A die-cast junction box sits on the sheet steel roof of a robot's cabinet. An air tube and a signal lead come up through the roof into the box and leave it sideways in a conduit. Something has to carry the box at the right height.

Datum: roof surface, middle of the box.
- Box 170 x 140 x 66 mm, 0.7 kg, floor 3 mm thick, with a 40 mm hole in the middle.
- Four M4 x 25 screws at (±62, ±42) go down through the box floor into nuts pressed into the 1.2 mm roof from below.
- The conduit leaves 33 mm above the box's underside. Its first clip is 57 mm above the roof, and it should run level to within 10 mm.
- A turning arm passes 107 mm above the roof; keep 10 mm clear.
- The roof is wiped down wet.
- Quantity: 100 a year.

The height is the main question. The conduit should leave between 47 and 67 mm above the roof, so the plinth must be 14 to 34 mm thick. The arm sets another limit: 107 − 10 − 66 = 31 mm. The M4 x 25 screws decide it. With 3 mm of box floor and 19.05 mm of plinth, 2.95 mm is left to reach into the nut.

A 19.05 mm acetal plate, bedded in sealant on both faces, meets all this. It puts the conduit at 52 mm. Acetal takes up almost no water and can't rust or scratch through to bare metal, so it needs no coating.

It measures 150 x 110 mm, 10 and 15 mm inside the box's edges, so water drips off the box clear of the joint. But a wet cloth pushes water against the plinth's foot, and under a dry plate it can creep to the 40 mm hole in the roof. So, just before the box is screwed down, both faces of the plinth get an unbroken 3 mm bead of silicone sealant, 5 mm in from the edge and so outside the screws; it squeezes out thin and takes no length from them. The sealant is a neutral-curing one, since the kind that smells of vinegar gives off acid, which attacks acetal and steel. Silicone grips smooth acetal poorly, so the rim of both faces is first roughened with abrasive paper and wiped clean, and the screws hold the joint shut. The outline and the holes are milled, with 4 mm corners; a laser would melt and taper the edge of so thick a plate, and burning acetal gives off formaldehyde. Four 4.5 mm holes pass the screws, and a 40 mm hole lines up with the one in the box.

The model, in FreeCAD:

```python
"""Box plinth. Both faces are bedded in silicone sealant, outside the screws."""

import FreeCAD as App
import Part
from FreeCAD import Vector

CLEAR = {3: 3.4, 4: 4.5, 5: 5.5, 6: 6.6, 8: 9.0, 10: 11.0, 12: 13.5, 16: 17.5}
PLINTH = (150, 110)
PLINTH_T = 19.05
BOX_SCREWS = [(x, y) for x in (-62, 62) for y in (-42, 42)]
BOX_WAY = 40
size = PLINTH
thick = PLINTH_T
bores = {CLEAR[4]: BOX_SCREWS, BOX_WAY: [(0, 0)]}
corner = 4

plate = Part.makeBox(size[0], size[1], thick, Vector(-size[0] / 2, -size[1] / 2, 0))
uprights = [e for e in plate.Edges if e.BoundBox.ZLength > thick / 2]
plate = plate.makeFillet(corner, uprights)
for d, spots in bores.items():
    for x, y in spots:
        plate = plate.cut(Part.makeCylinder(d / 2, thick + 2, Vector(x, y, -1)))

result = plate
Part.show(result)
```
